One piece holds a pipe crawler's gears and motors. Datum: hull centre plane, at the middle axles; x forward.

It stands on the floor at height -20: M4 threads at x -32 and 56, 3 mm dowels at -20 and 44. It slides in from the rear, gears fitted, through a 49 mm opening with R10.5 floor corners, up to x 85, where the room's upright corners are R16.

Twelve 6 mm pins, pressed in 4.5 mm deep with a 0.4 mm chamfer at the tip, carry idlers at height 0, x ±22, ±40, ±58, from faces 17.5 mm either side. Each takes 615 N at stall, 3.4 mm off the face. Two 22 mm motors, from x ±26 to ±94, lie 1.5 mm right (front) and left (rear), and need cooling. Their bulkheads hang from bars 8 × 5 mm at x ±22, topped at height 17, on M3 at ±15.15. Bevel wheels, 29 mm across, drop in at x 0. At x ±80 the corner axles reach in to 13 mm from the centre plane, with gear hubs 17 mm across. M2.5 board standoffs at height 17, x -34 and 64, ±15.15. 200 a year.

Gear centres and motor axes must agree, so everything is cut from one 6061-T6 billet, which also carries heat. It is a trough: a 4 mm base and two rails 4.7 mm thick, whose outer faces take the pins.

The pins decide the rails. Over some 4.1 mm of bearing length, 615 N at 3.4 mm presses the hole's edge with about 220 MPa. That is under the alloy's 275 MPa yield, but only for stall, and I would test it.

Beyond x ±61 the trough closes into solid cradles of 11.8 mm radius. They leave 0.8 mm under each motor for a squeezed thermal pad and lead its heat to the floor.

A 30 mm window, open at the top, lets the bevel wheels down. Notches 5 mm deep take the bulkhead bars. The bottom edges are bevelled 4 mm, because the rear opening's rounded corners have already risen 0.6 mm at the frame's side. One dowel hole is a slot, so spacing errors don't bind.

CAD program (FreeCAD, mm):

```python
"""Drive frame."""

import math
import FreeCAD as App
import Part
from FreeCAD import Vector

PITCH = {1.6: 0.35, 2: 0.4, 2.5: 0.45, 3: 0.5, 4: 0.7, 5: 0.8, 6: 1}  # ISO metric coarse
CLEAR = {1.6: 1.8, 2: 2.4, 2.5: 2.9, 3: 3.4, 4: 4.5, 5: 5.5}  # ISO 273 clearance holes
FIT = 0.04  # play across the width of the slotted dowel hole
FLOOR = -20
FRAME_SCREWS = [(-32, 0), (56, 0)]
FRAME_DOWELS = [(-20, 0), (44, 0)]
DOWEL_SLOT = 0.3  # the second dowel of a pair stands in a slot that is so much longer than wide
MODULE = 1
AXLE_TEETH = 26
IDLER_TEETH = 18
IDLER_XS = [way * MODULE * ((AXLE_TEETH + IDLER_TEETH) / 2 + k * IDLER_TEETH) for way in (-1, 1) for k in range(3)]
PIN_SHANK_D = 6
MOTOR_D = 22
MOTOR_X = 26
MOTOR_Y = 1.5
RAIL_FRONT, RAIL_REAR, FRAME_HALF, FRAME_TOP, RAIL_T, FRAME_BASE, FRAME_BEVEL = 68, -64, 17.5, 17, 4.7, 4, 4
CRADLE_X, FRAME_END, CRADLE_TOP, CHANNEL_R = 61, 81, -9.2, 8.5  # under each motor's winding, whose heat it leads to the hull
CROWN_WINDOW = 30  # in the rails, for the bevel wheels
RAIL_Y = FRAME_HALF - RAIL_T / 2
BAR_W = 8
BAR_T = 5
BAR_THREAD = 5.8
BAR_X = MOTOR_X - BAR_W / 2
STANDOFF_THREAD = 6.7
CONTROL_X = 15
CONTROL_HOLES = 98
CONTROL_POSTS = [(CONTROL_X + i * CONTROL_HOLES / 2, j * RAIL_Y) for i in (-1, 1) for j in (-1, 1)]
PAD_GAP = 0.8
CRADLE_R = MOTOR_D / 2 + PAD_GAP


def tan(angle):
    return math.tan(math.radians(angle))


def slot(start, end, r, depth):
    """A round-ended slot between two centres, extruded along the vector depth."""
    along = (end - start).normalize() * r
    aside = depth.cross(along).normalize() * r
    wire = Part.Wire([
        Part.Arc(start + aside, start - along, start - aside).toShape(),
        Part.LineSegment(start - aside, end - aside).toShape(),
        Part.Arc(end - aside, end + along, end + aside).toShape(),
        Part.LineSegment(end + aside, start + aside).toShape(),
    ])
    return Part.Face(wire).extrude(depth)


def point_of(d):
    return d / 2 / tan(59)


def core_depth(d, depth):
    """How deep the core hole under a blind thread is drilled."""
    return round(depth + 1.6 * PITCH[d], 1)


def tapped(d, depth, place):
    """A blind thread over its core hole, down from place."""
    core = d - PITCH[d]
    bottom = core_depth(d, depth)
    corners = [
        (0, 0),
        (d / 2, 0),
        (d / 2, -depth),
        (core / 2, -depth),
        (core / 2, -bottom),
        (0, -bottom - point_of(core)),
        (0, 0),
    ]
    section = Part.Face(Part.makePolygon([Vector(x, 0, z) for x, z in corners]))
    return section.revolve(Vector(0, 0, 0), Vector(0, 0, 1), 360).translated(place)


SIDES = (-1, 1)  # right, left


def channel():
    """The deep part of the frame between its two cradles."""
    half = FRAME_HALF - RAIL_T
    bottom = FLOOR + FRAME_BASE
    box = Part.makeBox(2 * CRADLE_X, 2 * half, CRADLE_TOP - bottom, Vector(-CRADLE_X, -half, bottom))
    return box.makeFillet(CHANNEL_R, [e for e in box.Edges if e.BoundBox.ZLength > 1])


corners = [
    (-FRAME_HALF + FRAME_BEVEL, FLOOR),
    (FRAME_HALF - FRAME_BEVEL, FLOOR),
    (FRAME_HALF, FLOOR + FRAME_BEVEL),
    (FRAME_HALF, CRADLE_TOP),
    (-FRAME_HALF, CRADLE_TOP),
    (-FRAME_HALF, FLOOR + FRAME_BEVEL),
    (-FRAME_HALF + FRAME_BEVEL, FLOOR),
]
section = Part.Face(Part.makePolygon([Vector(-FRAME_END, y, z) for y, z in corners]))
frame = section.extrude(Vector(2 * FRAME_END, 0, 0))

for x, y in ((-FRAME_END, MOTOR_Y), (0, -MOTOR_Y)):
    frame = frame.cut(Part.makeCylinder(CRADLE_R, FRAME_END, Vector(x, y, 0), Vector(1, 0, 0)))

rails = [
    Part.makeBox(RAIL_FRONT - RAIL_REAR, RAIL_T, FRAME_TOP - CRADLE_TOP, Vector(RAIL_REAR, s * RAIL_Y - RAIL_T / 2, CRADLE_TOP))
    for s in SIDES
]
frame = frame.multiFuse(rails).removeSplitter()
frame = frame.cut(channel())

for s in SIDES:
    frame = frame.cut(Part.makeBox(BAR_W, 2 * FRAME_HALF, 2 * BAR_T, Vector(s * BAR_X - BAR_W / 2, -FRAME_HALF, FRAME_TOP - BAR_T)))

frame = frame.cut(slot(Vector(0, -FRAME_HALF, 0), Vector(0, -FRAME_HALF, FRAME_TOP), CROWN_WINDOW / 2, Vector(0, 2 * FRAME_HALF, 0)))

holes = [Part.makeCylinder(PIN_SHANK_D / 2, 2 * FRAME_HALF, Vector(x, -FRAME_HALF, 0), Vector(0, 1, 0)) for x in IDLER_XS]
holes += [tapped(3, BAR_THREAD, Vector(i * BAR_X, j * RAIL_Y, FRAME_TOP - BAR_T)) for i in SIDES for j in SIDES]
holes += [tapped(2.5, STANDOFF_THREAD, Vector(x, y, FRAME_TOP)) for x, y in CONTROL_POSTS]
holes += [Part.makeCylinder(CLEAR[4] / 2, FRAME_BASE, Vector(x, y, FLOOR)) for x, y in FRAME_SCREWS]
holes.append(Part.makeCylinder(3 / 2, FRAME_BASE, Vector(*FRAME_DOWELS[0], FLOOR)))
x, y = FRAME_DOWELS[1]
holes.append(slot(Vector(x - DOWEL_SLOT / 2, y, FLOOR), Vector(x + DOWEL_SLOT / 2, y, FLOOR), (3 + FIT) / 2, Vector(0, 0, FRAME_BASE)))
for hole in holes:
    frame = frame.cut(hole)

result = frame.removeSplitter()
Part.show(result)
```
